- Forty loose pins form the fixed ring against which two lobed discs push a robot joint round. Each pin may turn in its groove.
- Groove: half-round, radius 3.000 mm, in an iron housing, 25 mm long between two bearing faces.
- Discs: 11 mm wide each, side by side, with lobes ground for a pin of 6.000 mm. Small deviations differ from one pair of discs to the next.
- Bearing lips hold the ends: they cover the inner side of the pin over the last 1.2 mm of the groove.
- Play between pin, groove and lobes may give about 0.5 arcminute at the output, with the forces acting at a 58.5 mm lever.
- Peak load: 1.7 kN from one disc, rolling and sliding in grease.
- Quantity: 400,000 a year.

The play fixes the diameter. Half an arcminute at 58.5 mm is 0.0085 mm, shared by the two directions of load, so the pin is 5.996 mm: 0.004 under the groove. Pins are ground in grades from 5.990 to 5.998, in 0.002 steps, and each pair of discs gets the grade that suits it.

Lobes roll and slide on the pin under high pressure, so it is 100Cr6 hardened through to 61 HRC. At 400,000 a year it is cropped from wire and squared in one blow, then ground centreless.

At 24.8 mm long it has 0.1 mm free at each end, so it can turn without rubbing hard on both bearing faces. The ends have 0.3 mm chamfers, which ease it into the groove and still leave it under the lips.

CAD program (build123d, mm):

```python
"""Ring pin."""

from build123d import *

EDGE = 0.3
PIN_D = 6
PIN_ZONE = 12.5  # half the width of the grooved land
PIN_PLAY, PIN_END_PLAY = 0.004, 0.1  # about 0.5 arcminute of backlash at the output

with BuildPart() as pin:
    Cylinder((PIN_D - PIN_PLAY) / 2, 2 * (PIN_ZONE - PIN_END_PLAY))
    chamfer(pin.edges().filter_by(GeomType.CIRCLE), EDGE)

result = pin.part
```
